- Holds down a spring-loaded cradle in a breaker, and lets go when a small sear frees it.
- Positions are (y, z) in mm from the latch's pivot when hooked; y points to the supply end, z out of the panel.
- Pivot: two 3 mm studs, standing 1.6 mm inward from frame plates 20.4 mm apart.
- Cradle: 2 mm thick, midway between the frames. Its ledge pushes up with about 83 N at (-1.6, -6.9). The ledge slopes 15° and throws the latch toward -y.
- The latch swings 10° to clear the cradle.
- Sear: 1.2 mm thick, 0.1 mm from the left frame, turning about (-4.8, -14). Its tooth blocks the latch at (-9.2, -9.9), overlapping by 0.8 mm.
- A return spring presses toward +y, just above the hooked edge.
- At reset a 3 mm handle pin comes to (5.7, 0.3).
- 10,000 operations, greased, indoors. Yearly need: 100,000.

The cradle pushes in the middle but the sear sits beside the left frame, so the latch is a folded bridge: a web with a cheek at each end. It is 20.2 mm wide, which leaves 0.1 mm to each frame.

The web is 1.2 mm thick and 2.4 mm high. Taken as a beam over 19 mm, it sees 83 × 19/4 = 394 N mm, or 394/1.15 = 340 MPa. At 1.6 mm high it would see about 770 MPa.

The ledge's push passes 3.4 mm from the pivot and the toe is held about 13 mm out, so the sear feels only 83 × 3.4/13 = 22 N. The toe's working corner has a radius of 0.15 mm, to keep most of the 0.8 mm overlap.

Both edges slide under load, hence stamped 16MnCr5, case hardened. The boss reaches 2.8 mm past the pivot and clears the handle pin by 1.4 mm.

CAD program (build123d, mm):

```python
"""Latch. Drawn open. Its web hooks over the cradle's ledge, which throws it off, greased or dry, unless the sear holds its toe."""

from math import acos, atan2, degrees
from build123d import *

CUT = Mode.SUBTRACT
PLAY = 0.1
LATCH_PIVOT = Vector(143.8, 57)
LATCH_EDGE = Vector(141, 50.5)
LATCH_WEB = 2.4
TRIP_PIVOT = Vector(139, 43)
SEAR_ARM = 6
TOE = 2.2
HOOKED = 10
PIN_D = 3
LATCH_T = 1.2
FRAME_X = 10.2


def heading(v):
    return degrees(atan2(v.Y, v.X))


def swung(point, pivot, angle):
    return pivot + (Vector(point) - pivot).rotate(Axis.Z, angle)


SEAR_WAY = heading(LATCH_PIVOT - TRIP_PIVOT) + degrees(acos(SEAR_ARM / (LATCH_PIVOT - TRIP_PIVOT).length))


def outline(corners, r, holes=()):
    """A blank through corners (u, v) of radius r, or (u, v, own radius), less holes (centre, d)."""
    corners = [(c.X, c.Y) if isinstance(c, Vector) else c for c in corners]
    with BuildSketch() as blank:
        with BuildLine():
            FilletPolyline([c[:2] for c in corners], radius=[(*c, r)[2] for c in corners], close=True)
        make_face()
        for at, d in holes:
            with Locations(at):
                Circle(d / 2, mode=CUT)
    return blank.sketch


def plates(blank, starts, t, origin=Vector(), mode=Mode.ADD):
    """A side-view blank, t thick along X from each start, with its origin on the X axis."""
    extrude([(Plane.YZ.offset(x) * Pos(-origin) * blank).face() for x in starts], t, (1, 0, 0), mode=mode)


def formed(plane, points, t, r, width):
    """Strip of thickness t bent along a centre line, with inside radius r."""
    with BuildSketch(plane) as section:
        with BuildLine():
            FilletPolyline(points, radius=r + t / 2)
        trace(line_width=t)
    extrude(section.sketch, width, plane.z_dir)


def on_sear(u, v, *radius):
    """A corner measured from the sear's pivot, along the sear's arm and across it."""
    corner = TRIP_PIVOT + Vector(u, v).rotate(Axis.Z, SEAR_WAY)
    return corner.X, corner.Y, *radius


t, x, web, e = LATCH_T, FRAME_X - PLAY - LATCH_T / 2, LATCH_EDGE.X - LATCH_T / 2, 2.8
knuckle, (y, z, _) = web - 2 * t, LATCH_PIVOT
toe = [swung(on_sear(SEAR_ARM - u, v), LATCH_PIVOT, -HOOKED) for u, v in ((0, -1.6), (0, 0), (TOE, -0.2), (TOE, -1.6))]
with BuildPart() as latch:
    formed(Plane.XY.offset(LATCH_EDGE.Y - z), [(-x, knuckle - 1 - y), (-x, web - y), (x, web - y), (x, knuckle - 1 - y)], t, 1.5 * t, LATCH_WEB)
    plates(outline([(knuckle, LATCH_EDGE.Y, 0), (knuckle, z - e, 0.6), (y + e, z - e, 2.7), (y + e, z + e, 2.7), (y - 2.2, z + e, 3), (knuckle - 3.2, z - 2, 3),
                    *[(p.X, p.Y, r) for p, r in zip(toe, (0.8, 0.15, 0.3, 0.8))]], 0.8, [(LATCH_PIVOT, PIN_D + PLAY)]), [x - t / 2, -x - t / 2], t, LATCH_PIVOT)

result = latch.part
```
